Design the conductor that takes 80 A along a one-metre insulating channel to 14 M6 screw terminals at 71.2 mm pitch, with no more than 10 W lost when warm. The channel holds it upright directly below the terminals: measured from the channel's underside, the floor is at 1 mm with a groove 1.7 mm wide, two sprung heads 1.2 mm apart grip from 12 to 12.5 mm, each with a lip that can catch the part against a 20 N pull, and the fork tips must reach 31.8 mm. Each terminal takes in 11 mm of a fork at most 12 mm wide, with a slot 6.0 to 6.3 mm wide and 8.4 to 10 mm deep; the metal may extend 10 mm beyond the middle of the end forks, and 60,000 a year are wanted.

The groove lies straight below the terminals, so the whole comb can stay flat: spine, necks and forks are punched from one copper strip without a bend.

Strip 1.5 mm thick fits the 1.7 mm groove and spreads the heads by 0.3 mm, so they grip the necks. A spine 10.7 mm high gives 16 mm², or 5 A/mm², and loses about 8 W warm. It stops at 11.7 mm, just under the lips.

Only the necks pass between the heads. They are 7.5 mm wide, flare into the spine with 2 mm radii and widen to 11 mm at the forks. A slot of 6.2 × 9 mm leaves prongs 2.4 mm wide, more than the strip's thickness, which suits punching.

Under each neck a 3 mm round barb is half-sheared out by 0.7 mm to catch below the lip of one head. The spine runs 8 mm past the end forks, and its rounded corners help it enter from the channel's end.

The part in build123d (millimetres):

```python
"""Comb L2, in the second of the channel's four slots; the shared figures also shape combs L1, L3 and N beside it."""

from math import radians, sin, tan
from build123d import *

MODULE = 17.8
FORK_W = 11
SLOT_W = 6.2
SLOT_DEPTH = 9
POLES = 4
FORKS = 14  # on each comb
FORK_STEP = POLES * MODULE
STRIP = 1.5  # half-hard copper
SPINE_H = 10.7  # 16 mm2 for 80 A
SPINE_END = 8  # a spine runs this far past the middle of its end forks
SPINE_L = (FORKS - 1) * FORK_STEP + 2 * SPINE_END
SPINE_R = 1.5  # rounded corners lead a spine in from the end
SPINE_LEAN = 3.5  # the outer spines lie along the walls
BARB_D = 3  # half-sheared out of the spine under each neck; it snaps under a head's lip
BARB_H = 0.7
PIT_R = 0.2  # the punch's edge, in the pit behind a barb
NECK_W = 7.5
FLARE_H = 2.2  # a neck flares into its spine within this height
FLARE_R = 2
ROOT_Z = 20.2  # the forks are flat from here up
SHOULDER_Z = 24.4
SHOULDER_R = 10
TIP_Z = 31.8
TIP_R = 1
HEEL_R = 1.2  # inside the bend under a fork, 0.8 x the strip
CRANK_Z = 18.8
CRANK_SLOPE = 20
CRANK_R = 3
BRIDGE_Z = 18.2
FLANK = 2.5  # run and drop of the neutral's 45 degree flank
FLANK_R = 1.6
WALL = 1
MOUTH_Z = 12.5  # the channel's heads bear on the necks up to here; above is their lead-in
HEAD_W = 4.2
HEAD_RETURN = 0.1  # a spread head is back by this much at the next neck
SLOT_PITCH = HEAD_W + STRIP  # as fitted, the heads space the combs
INNER_X = SLOT_PITCH / 2
OUTER_X = INNER_X + SLOT_PITCH - HEAD_RETURN
FORK_X = -INNER_X  # all forks stand over the second slot
FORK_PLACES = [(i - (FORKS - 1) / 2) * FORK_STEP for i in range(FORKS)]  # from the middle of a comb
BARB_Y = SPINE_H - BARB_D / 2  # above the spine's lower edge


def outer_x(z):
    """Middle of a leaning outer spine at height z."""
    return OUTER_X + (MOUTH_Z - z) * tan(radians(SPINE_LEAN))


def both_sides(side):
    """An outline from one half of it."""
    return [*side, *[(-x, *rest) for x, *rest in reversed(side)]]


FOOT_Z = WALL + STRIP / 2 * sin(radians(SPINE_LEAN))
KNEE_Z = CRANK_Z - SLOT_PITCH * tan(radians(CRANK_SLOPE))
HIP_Z = BRIDGE_Z - FLANK
ROOT = (FORK_X, ROOT_Z)
NECKS = {
    "L1": ([(-outer_x(FOOT_Z), FOOT_Z), (-outer_x(KNEE_Z), KNEE_Z), (FORK_X, CRANK_Z), ROOT], [CRANK_R, HEEL_R]),
    "L2": ([(FORK_X, WALL), ROOT], []),
    "L3": ([(INNER_X, WALL), (INNER_X, KNEE_Z), (FORK_X, CRANK_Z), ROOT], [CRANK_R, HEEL_R]),
    "N": ([(outer_x(FOOT_Z), FOOT_Z), (outer_x(HIP_Z), HIP_Z), (outer_x(HIP_Z) - FLANK, BRIDGE_Z),
           (FORK_X, BRIDGE_Z), ROOT], [FLANK_R, FLANK_R, HEEL_R]),
}


def spine_plane(pole):
    """Middle plane of a spine: x runs along the bar, y up from its lower edge, z toward the profile's middle."""
    foot, top = [Vector(x, 0, z) for x, z in NECKS[pole][0][:2]]
    along = Vector(0, 1 if foot.X < 0 else -1, 0)
    return Plane(foot, x_dir=along, z_dir=along.cross(top - foot))


def tooth(pole):
    """One neck with its fork."""
    corners, radii = NECKS[pole]
    with BuildPart() as part:
        with BuildSketch(Plane.XZ):
            with BuildLine():
                if radii:
                    FilletPolyline(corners, radius=[r + STRIP / 2 for r in radii])
                else:
                    Line(corners)
            trace(line_width=STRIP)
        extrude(amount=NECK_W / 2, both=True)
        with BuildSketch(Plane.YZ.offset(FORK_X)) as fork:
            Polygon(both_sides([(NECK_W / 2, ROOT_Z), (FORK_W / 2, SHOULDER_Z), (FORK_W / 2, TIP_Z)]), align=None)
            fillet(fork.vertices().group_by(Axis.Y)[1], SHOULDER_R)
            with Locations((0, TIP_Z)):
                SlotOverall(2 * SLOT_DEPTH, SLOT_W, rotation=90, mode=Mode.SUBTRACT)
            fillet(fork.vertices().group_by(Axis.Y)[-1], TIP_R)
        extrude(amount=STRIP / 2, both=True)
    return part.part


pole = "L2"

plane = spine_plane(pole)
with BuildPart() as part:
    with BuildSketch(plane) as spine:
        Rectangle(SPINE_L, SPINE_H, align=(Align.CENTER, Align.MIN))
        with Locations([(x, SPINE_H) for x in FORK_PLACES]):
            Rectangle(NECK_W, 2 * FLARE_H)
        fillet(spine.vertices().group_by(Axis.Y)[1].sort_by(Axis.X)[1:-1], FLARE_R)
        ends = spine.vertices().group_by(Axis.X)
        fillet(ends[0] + ends[-1], SPINE_R)
    extrude(amount=STRIP / 2, both=True)
    with Locations([(0, y, 0) for y in FORK_PLACES]):
        add(tooth(pole))
    for face, mode in ((STRIP / 2, Mode.ADD), (-STRIP / 2, Mode.SUBTRACT)):
        with BuildSketch(plane.offset(face)):
            with Locations([(x, BARB_Y) for x in FORK_PLACES]):
                Circle(BARB_D / 2)
        extrude(amount=BARB_H, mode=mode)
    fillet(part.edges(Select.LAST).group_by(Axis(plane.origin, plane.z_dir))[-1], PIT_R)

result = part.part
```
